Job: guide the water past the impeller of a pool cleaner's pump, carry the outlet grille, and cover the space in front of the filter when the owner opens the lid. Heights count from the tops of three bosses on the motor box, on the pump's vertical axis.

The bosses stand at radius 46 mm, at 30, 150 and 270 degrees, with pilot holes for 3.5 mm screws. The impeller is 58 mm across; its blades run from 26 to 38 mm high at 2,700 rpm, anticlockwise seen from above. A fixed 27 mm seal housing fills the middle up to 24 mm; its flange, 46.4 mm across, ends 0.5 mm below the bosses' tops. The grille has a 66 mm ring that sits at 68.5 mm, with two opposite lugs, 11.3 mm wide and 1.85 mm thick, reaching radius 36.2 mm; it locks by a 25 degree turn anticlockwise. Under its ring are notches 0.6 mm deep, 90 and 115 degrees on from each lug, for a click at both ends of the turn. The bay is 256 mm wide, and the filter begins 51 mm behind the axis.

Water enters from all round below. Keep leaves and fingers from the blades. One per machine, 20,000 a year.

Tip clearance matters most, so the bore is narrowest, 60 mm, where the blades begin. That leaves 1 mm round the impeller. From there it widens slightly both up and down, which is also the draft that lets the mould's two halves draw out.

Below the blades the tube continues as a comb: sixteen slots 5 mm wide with bars about 7.4 mm thick between them. Water passes, leaves and fingers don't. Slots of 9 mm would stop the standard 12 mm test finger, but not a child's: the small test finger is 8.6 mm thick, and the blades begin only 2 mm above the slots. Slots of 7 mm would stop that one from the side, but not from below, where they are open. The bars end level with the bosses' tops, 0.5 mm above the seal housing's flange and 7.3 mm outside its edge. Between bars 7 mm apart the finger sinks 1.8 mm, so it would have 9.1 mm to slip up through. At 5 mm it sinks 0.8 mm and has 8.1 mm, which is 0.5 mm too little. Bars 3.5 mm shorter would leave 8.3 mm to the flange, and with the 0.8 mm the finger would pass again. The slots open 1,760 mm² and the gap round the flange over 1,000, together about as much as the bore's 2,830. Try the small test finger on a printed sample before the mould is cut.

Three hollow legs stand on the bosses. The screws go down inside them, so they are driven from above. A 2.5 mm plate at the top, 232 mm wide with a stiffening rib below, covers the bay.

Two hooks on the plate hold the grille's lugs, and two ridges 0.5 mm high make its ring click. The plate is open under each hook, so the mould reaches through and needs no slides.

I mould it in ASA, which stands pool water and the sun under an open lid.

CAD program (CadQuery, mm):

```python
"""Pump duct, about the pump's axis, with y to the rear. z counts from the floor under the cleaner: the bosses' tops lie at 134.
The y values in SHROUD count from the cleaner's middle, 28 behind the axis."""

import math
import cadquery as cq

WALL = 2.5
DRAFT = 1.0
PUMP_Y = -28
DUCT_BORE, DUCT_FROM, SHROUD_Z = 60, 158, 202.5
GUARD_FROM, GUARD_SLOTS, GUARD_SLOT_W = 134, 16, 5  # bars that keep leaves and a child's finger from the impeller; shorter bars or slots of 7 would let the finger in from below
SHROUD = [(14, -82, 6), (40, -60, 10), (92, -60, 4), (97, -46, 4), (116, -46, 6), (116, 21, 6)]  # x, y, corner radius
LEG_ORBIT, LEG_Z, LEG_ANGLES = 46, 134, (30, 150, 270)
OUTLET_D = 66
BAYONET_ANGLES = (0, 180)
BAYONET_W = 12
BAYONET_T = 2
DETENT_ANGLES, DETENT_W, DETENT_H = (90, 270), 3, 0.5
CLEAR = 3.9  # for screws of 3.5


def polar(radius, degrees):
    return radius * math.cos(math.radians(degrees)), radius * math.sin(math.radians(degrees))


def turned(body, degrees):
    return body.rotate((0, 0, 0), (0, 0, 1), degrees)


r, low, rim, hook = DUCT_BORE / 2, SHROUD_Z - WALL, OUTLET_D / 2, SHROUD_Z + BAYONET_T
places = [polar(LEG_ORBIT, a) for a in LEG_ANGLES]

# shroud plate
right = [(x, y - PUMP_Y) for x, y, _ in SHROUD]
left = [(-x, y) for x, y in reversed(right)]
duct = cq.Workplane("XY", origin=(0, 0, low)).polyline(right + left).close().extrude(WALL)
for x, y, radius in SHROUD:
    duct = (
        duct.edges("|Z")
        .filter(lambda e: abs(abs(e.Center().x) - x) < 0.01 and abs(e.Center().y - (y - PUMP_Y)) < 0.01)
        .fillet(radius)
    )

# duct, legs and the rear rib
duct = duct.union(cq.Workplane("XY", origin=(0, 0, low)).circle(r + 3.5).extrude(GUARD_FROM - low, taper=DRAFT))
duct = duct.union(
    cq.Workplane("XY", origin=(0, 0, LEG_Z)).pushPoints(places).circle((8.6 + 4) / 2).extrude(low - LEG_Z, taper=-DRAFT)
)
duct = duct.union(cq.Workplane("XY", origin=(0, 42, low)).rect(224, 1.8).extrude(-6, taper=DRAFT))

# hooks of the grille's bayonet; it locks anticlockwise, so the jet's swirl presses it on their stops
post = cq.Workplane("XY", origin=(rim + 0.6, -BAYONET_W / 2, SHROUD_Z)).box(
    5.6, BAYONET_W + 2, BAYONET_T + 2, centered=False
)
window = cq.Workplane("XY", origin=(rim + 0.6, -BAYONET_W / 2, low)).box(3.4, BAYONET_W, hook - low, centered=False)
for a in BAYONET_ANGLES:
    duct = duct.union(turned(post, a)).cut(turned(window, a))

# ridges on the duct, under the grille's ring
ridge = (
    cq.Workplane("YZ", origin=(rim - 2.1, 0, SHROUD_Z))
    .polyline([(-DETENT_W / 2, 0), (DETENT_W / 2, 0), (0, DETENT_H)])
    .close()
    .extrude(2.1)
)
for a in DETENT_ANGLES:
    duct = duct.union(turned(ridge, a))

# bore
duct = duct.cut(
    cq.Workplane("XZ")
    .polyline([(0, GUARD_FROM), (r + 0.5, GUARD_FROM), (r, DUCT_FROM + 2.5), (r + 0.7, SHROUD_Z), (0, SHROUD_Z)])
    .close()
    .revolve(360, (0, 0, 0), (0, 1, 0))
)

# slots between the guard's bars
duct = duct.cut(
    cq.Workplane("XY", origin=(0, 0, GUARD_FROM))
    .polarArray(r + 1, 0, 360, GUARD_SLOTS)
    .rect(6, GUARD_SLOT_W)
    .extrude(DUCT_FROM - GUARD_FROM, taper=DRAFT)
)

# screw holes, down through the legs
duct = duct.cut(
    cq.Workplane("XY", origin=(0, 0, LEG_Z + WALL))
    .pushPoints(places)
    .circle(8.6 / 2)
    .extrude(SHROUD_Z - LEG_Z - WALL, taper=-DRAFT)
)
duct = duct.cut(
    cq.Workplane("XY", origin=(0, 0, LEG_Z)).pushPoints(places).circle(CLEAR / 2).extrude(SHROUD_Z - LEG_Z)
)

result = duct
```
